- Clamps the front bearings on a router spindle's shaft and keeps chips out of them, at 24,000 rpm.
- Datum: the front face of the bearing's inner ring, Ø32 outside.
- Shaft thread: M25 × 1.5 from 2.5 to 9.5.
- The fixed bearing seat surrounds the nut with a Ø42.6 bore up to 4; its Ø62 end face lies there.
- A spanner must reach flats on the shaft from 12 onward.
- The nut carries up to 300 N of cutting thrust besides its clamping force.
- The finished spindle's balance is corrected here, with small grub screws.
- 5,000 a year.

Two jobs share this piece: a square clamping face and a rotating chip guard. It is turned from C45, its clamping face is ground, and it is blackened.

A Ø31 nose, 0.5 mm high, touches only the inner ring. The Ø42 hub runs 0.3 mm inside the seat's bore. Beyond it a Ø47 flange covers that gap, 1 mm off the seat's face, and throws chips outward at 59 m/s.

At 9.5 mm long the nut uses all of the shaft's thread and leaves 2.5 mm before the spanner flats.

Four Ø3 holes on a Ø32 circle take a pin spanner. Four M3 threads between them hold the balancing screws. They are blind, so no chips reach the bearing through them.

CAD program (OpenSCAD, mm):

```openscad
// Slinger nut.

$fn = 96;

TRIM_M3 = [3, 5, 6.5];  // size, thread, depth
CORE_DRILL = 2.5;  // M3
LIP_D = 42.6;
SLINGER_D = 47;
SLINGER_TOP_D = 39;
SLINGER_L = 9.5;
SLINGER_HUB = 5;
SLINGER_BEVEL = 2.3;
PIN_DEPTH = 3;
SLINGER_PINS = [3, 32];  // pin, circle
GAP = 0.3;  // of the labyrinths
NOSE_M = 25;
COLLAR_D = 31;
eps = 0.01;

// Copies on a circle of diameter d.
module on_circle(d, count, start = 0) {
    for (i = [0 : count - 1])
        rotate(start + 360 * i / count)
            translate([d / 2, 0, 0])
                children();
}

// A blind tapped hole below z = 0, with its drill point.
module tapped(size, thread, depth) {
    r = CORE_DRILL / 2;
    rotate_extrude()
        polygon([[0, eps], [size / 2, eps], [size / 2, -thread], [r, -thread],
                 [r, -depth], [0, -depth - r / tan(70)]]);
}

SLINGER = [
    [COLLAR_D / 2, 0],
    [COLLAR_D / 2, 0.5],
    [LIP_D / 2 - GAP, 0.5],
    [LIP_D / 2 - GAP, SLINGER_HUB],
    [SLINGER_D / 2, SLINGER_HUB],
    [SLINGER_D / 2, SLINGER_L - SLINGER_BEVEL],
    [SLINGER_TOP_D / 2, SLINGER_L]
];

// A round nut whose nose, at z = 0, bears on the inner ring only.
module ring_nut(outline, thread, pin, circle) {
    length = outline[len(outline) - 1][1];
    difference() {
        rotate_extrude()
            polygon(concat([[thread / 2, 0]], outline, [[thread / 2, length]]));
        translate([0, 0, length - PIN_DEPTH])
            on_circle(circle, 4)
                cylinder(d = pin, h = PIN_DEPTH + eps);
    }
}

difference() {
    ring_nut(SLINGER, NOSE_M, SLINGER_PINS[0], SLINGER_PINS[1]);
    // for the grub screws that trim the finished spindle's balance
    translate([0, 0, SLINGER_L])
        on_circle(SLINGER_PINS[1], 4, 45)
            tapped(TRIM_M3[0], TRIM_M3[1], TRIM_M3[2]);
}
```
